The toggle of a circuit breaker bends at its knee, and this pin is the joint. From the centre plane outward, on each side, come half of a 5 mm trip lever, a lower link from 2.75 to 5.75, and an upper link from 6 to 9. The lower links have bores of 8 and turn on the pin. The upper links have countersunk holes of 6 and must stay fixed to it, square and at their distance. Indicator flags move past at 9.5.

When the breaker closes, the toggle snaps past its straight line, and the middle of the pin strikes the edge of the trip lever and rests there. The toggle carries 600 N while closed and at most 4.3 kN at the peak of a short circuit, an estimate to be tested. Joints are greased and must last 12,500 cycles. The yearly number is 4,000.

Only 0.5 mm is free outside the upper links, too little for a head or a clip. The pin is therefore riveted: its 6 mm ends are turned straight and 3.1 mm long, and spread into the countersinks until they are flush with the links, which are 3 mm thick. The countersink takes 2.5 mm³, which is 0.09 mm of the length of an end with a section of 28 mm².

Between the ends the body is 12 mm long. Its shoulders set the upper links at their distance, and the lower links turn on its 7.94 mm diameter with 0.06 play.

This middle part must be hard, as it wears in two bores and strikes the trip lever at each closing, while the ends must stay soft enough to rivet. Case-hardening steel 16MnCr5 allows both: the pin is turned from annealed bar, and only the body is hardened and ground.

At the short-circuit peak each side passes 2.15 kN from a lower to an upper link, 3.25 mm apart. That bends the body with 7.0 N m, or 7000 / 49 = 143 MPa, and shears the ends with 2150 / 28 = 77 MPa.

The part in OpenSCAD (millimetres):

```openscad
// Knee pin, drawn as riveted. It is turned with straight ends, 3.1 long.

$fn = 96;

run = 0.06;
flare = 0.5;  // depth of the countersink that a riveted end fills
link_thickness = 3;
outer_link_y = 7.5;
pin_d = 8;
rivet_d = 6;

half_span = outer_link_y - link_thickness / 2;
end_length = link_thickness;
d = pin_d - run;

// The half section of the pin, with both riveted ends flared.
module half_section() {
    top = half_span + end_length;
    polygon([
        [0, -top],
        [rivet_d / 2 + flare, -top],
        [rivet_d / 2, -top + flare],
        [rivet_d / 2, -half_span],
        [d / 2, -half_span],
        [d / 2, half_span],
        [rivet_d / 2, half_span],
        [rivet_d / 2, top - flare],
        [rivet_d / 2 + flare, top],
        [0, top]
    ]);
}

module pin() {
    rotate_extrude() half_section();
}

pin();
```
